A hotel robot's laser scanner hangs below a deck and looks out just above it, through a window in the deck. This part carries the scanner from underneath.

Requirements, from the scanner's vertical axis:
- Scanner: 77 x 77 base, 190 g, four M3 threads in its underside on a 56 x 56 pattern.
- Hangers: four standoffs, 7 across flats, with M4 threads in their lower ends, on a pattern 104 across by 64 fore and aft. The ends lie in the same plane as the scanner's base.
- The scanner must stay level while the robot crosses 10 mm thresholds.
- It must come off downward, together with the scanner.
- Dry interior, 2,000 a year.

Scanner base and standoff ends share one plane, so a flat plate is enough: 3 mm 5052 aluminium, laser cut and tumbled, with no bends that could tilt the scanner.

Four 3.4 mm holes on 56 x 56 take the scanner's M3 screws, and four 4.5 mm holes on 104 x 64 the M4 screws into the standoffs. All eight go in from below, so plate and scanner come away as one unit. The clearance holes take up small errors between the two patterns.

The outline is 118 x 78, which leaves 7 mm from each outer hole's centre to the edge, with 6 mm corners. Stiffness is ample: 1.9 N in the middle of a 104 mm span bends a strip 78 x 3 by about 0.004 mm.

CAD program (CadQuery, mm):

```python
"""Lidar deck."""

import cadquery as cq

CLEAR = {3: 3.4, 4: 4.5, 5: 5.5, 6: 6.6, 8: 9}
PLATE_T = 3  # thickness
LIDAR_HOLES = (56, 56)
LIDAR_DECK_HOLES = (104, 64)


result = (
    cq.Workplane("XY")
    .box(LIDAR_DECK_HOLES[0] + 14, LIDAR_DECK_HOLES[1] + 14, PLATE_T, centered=(True, True, False))
    .edges("|Z")
    .fillet(6)
    .faces(">Z")
    .workplane(origin=(0, 0, PLATE_T))
    .rarray(*LIDAR_DECK_HOLES, 2, 2)
    .hole(CLEAR[4])
    .faces(">Z")
    .workplane(origin=(0, 0, PLATE_T))
    .rarray(*LIDAR_HOLES, 2, 2)
    .hole(CLEAR[3])
)
```
